Each mower rolls on two front casters, which makes 120,000 stems a year. Datum is the point where the swivel axis meets the ground. The stem turns in two bearings of 8 mm bore, at 106 to 113 and 126 to 133 mm height, and must slide down in them by 12 mm when the mower is lifted; an 8 mm high collar above the upper bearing ends that drop. Like collars take the mower's weight under the lower bearing, at 98 to 106 mm, and hold the wheel on both sides of its hub. A 6 x 3 mm magnet on its top works a switch, under a ceiling at 157.5 mm. The wheel is 80 mm in diameter and 36 mm wide, stands on the swivel's middle plane, and trails by 26 mm. It carries about 40 N. A stone can push it back with 130 N at axle height. The stem runs in wet grass and soil.

One rod can be swivel pin, fork and wheel axle at once, so nothing is welded and nothing rusts at a joint. Stainless 304 bends well and needs no coating. The rod is 7.94 mm thick, 0.06 mm under the bearings' bore, so it slides when the nose is lifted.

Three bends of 90 degrees, all with 10 mm radius, take it 30 mm sideways, down past the wheel at a slant for the trail, and back through the hub. At 30 mm the last bend ends 2 mm outside the tyre. The cross leg runs 88 mm up, more than 10 mm clear of the tyre.

The weakest section is just under the lower bearing: 130 N x 66 mm + 40 N x 26 mm = 9.6 N m, or about 195 MPa. That is just under the yield of soft 304, so a hard knock on one caster is this part's limit. The top ends at 153 mm, which leaves room for collar, drop and magnet.

CAD program (CadQuery, mm):

```python
"""Caster stem. The origin lies on the swivel axis, 12 mm under the ground; x points to the rear."""

import cadquery as cq

ground = 12  # height of the ground over the origin
caster_r = 40
caster_w = 36
caster_trail = 26
stem_d = 7.94
stem_bend_z, stem_reach, stem_bend_r, caster_drop = 100, 30, 10, 12  # a drop switch opens after 9
caster_bearing_z = (118, 138)
stem_top = caster_bearing_z[1] + 7 + caster_drop + 8  # over the bearing, the drop and the collar
caster_axle_z = ground + caster_r


def stem_points():
    return [cq.Vector(p) for p in ((0, 0, stem_top), (0, 0, stem_bend_z), (0, stem_reach, stem_bend_z), (caster_trail, stem_reach, caster_axle_z), (caster_trail, -caster_w / 2 - 1, caster_axle_z))]


path = cq.Wire.makePolygon(stem_points()).fillet(stem_bend_r)
stem = cq.Workplane("XY", origin=(0, 0, stem_top)).circle(stem_d / 2).sweep(path)

result = stem
```
